A drone's rotor arm is a 16 x 13 mm carbon tube that must plug into the body and come out again for repair, 200 arms a year; this part is the plug on the tube's end. Measured along the arm from the body's mid-plane, the body's socket is a 16 mm bore from 7 to 43 mm with a clamped mouth, and an M3 bolt crosses it at 16 mm, 4 degrees off square. The body's skin, with an 18 mm hole, lies at 50 to 55 mm, and a rib of the arm's skins leaves an 18.8 mm hole beyond it. The rotor, 493 mm out, lifts with up to 36 N, to be sized for 55, and twists the arm with up to 2.2 N m.

A clamp can crush a 1.5 mm carbon wall and a bolt hole can split it, so the tube is glued into metal and the metal takes both. The part is round and is turned from 6061-T6, with the cross hole drilled in a jig.

The stem is 15.96 mm, a close sliding fit that needs little draw from the clamp. A 12 mm bore lightens it. At the socket's mouth it sees 55 N x 450 mm / 271 mm³ = 91 MPa, and the cup's wall sees 93 at its floor, a third of the alloy's yield.

The cup starts at 56 mm, outside the body's skin. It is 18.5 mm across to pass the rib, and 26 mm deep. In twist its glue sees only 0.2 MPa. Its 16.2 mm bore leaves 0.1 mm all round for glue. A 3 mm floor separates cup and stem. The bolt's hole is 3.1 mm, to key the arm with little play.

CAD program (CadQuery, mm):

```python
"""Arm ferrule. The spar is bonded in its cup. Its stem stops on the socket's floor, is keyed there by the arm bolt, and is clamped at the mouth."""

import math
import cadquery as cq

LEAD_IN = 0.5
PITCH = 10.5  # nose up, on the ground
ARM_AT, ARM_INCIDENCE, ARM_DIHEDRAL = (0, 144, -12), 21, 1.8
ARM_SWEEP, ARM_SPAR, ARM_SPAR_SPAN = 13, (16, 13), (60, 384)  # the spar takes the rotor's twist as well as its lift
FERRULE_D, FERRULE_FIT, FERRULE_SPAN, FERRULE_BORE, FERRULE_CUP = 16, 0.04, (7, 86), (12, 57), (18.5, 56)  # bore and cup: diameter, and where along the spar it ends or starts
ARM_BOLT_AT, ARM_BOLT_HOLE = 16, 3.1  # a bolt through socket and ferrule keys the arm and keeps it in
SOCKET_Z = (-22, 1)


def turn(axis, angle):
    return cq.Location((0, 0, 0), axis, angle)


ARM_PLANE = cq.Location(ARM_AT) * turn((1, 0, 0), PITCH - ARM_INCIDENCE) * turn((0, 1, 0), -ARM_DIHEDRAL)
ARM_SPAR_LINE = turn((0, 0, 1), -ARM_SWEEP)
ALONG_X = turn((0, 1, 0), 90)

ARM_SPAR_AXIS = cq.Plane(ARM_PLANE * ARM_SPAR_LINE * ALONG_X)
SOCKET_PLACE = cq.Location((0, ARM_AT[1], 0))
SOCKET_SWEEP = -math.degrees(math.atan2(ARM_SPAR_AXIS.zDir.y, ARM_SPAR_AXIS.zDir.x))
SOCKET_TOP = cq.Location((0, 0, SOCKET_Z[1])) * turn((0, 0, 1), -SOCKET_SWEEP)  # x along the left spar
ARM_BOLT = SOCKET_TOP * cq.Location((ARM_BOLT_AT, 0, 0))
FERRULE_PLACE = cq.Location(cq.Plane(ARM_AT, cq.Vector(0, 0, 1).cross(ARM_SPAR_AXIS.zDir), ARM_SPAR_AXIS.zDir))
FERRULE_KEY = FERRULE_PLACE.inverse * SOCKET_PLACE * ARM_BOLT

(start, end), (inside, floor), (cup, shoulder), r, seat = FERRULE_SPAN, FERRULE_BORE, FERRULE_CUP, (FERRULE_D - FERRULE_FIT) / 2, ARM_SPAR[0] / 2 + 0.1
ferrule = (
    cq.Workplane("XZ")
    .polyline([
        (0, floor), (inside / 2, floor), (inside / 2, start), (r - LEAD_IN, start), (r, start + LEAD_IN), (r, shoulder), (cup / 2 - LEAD_IN, shoulder), (cup / 2, shoulder + LEAD_IN),
        (cup / 2, end), (seat + 0.3, end), (seat, end - 0.3), (seat, ARM_SPAR_SPAN[0]), (0, ARM_SPAR_SPAN[0]),
    ])
    .close()
    .revolve(360, (0, 0), (0, 1))
)
key = cq.Workplane(cq.Plane(FERRULE_KEY)).circle(ARM_BOLT_HOLE / 2).extrude(SOCKET_Z[0] - SOCKET_Z[1])

result = ferrule.cut(key)
```
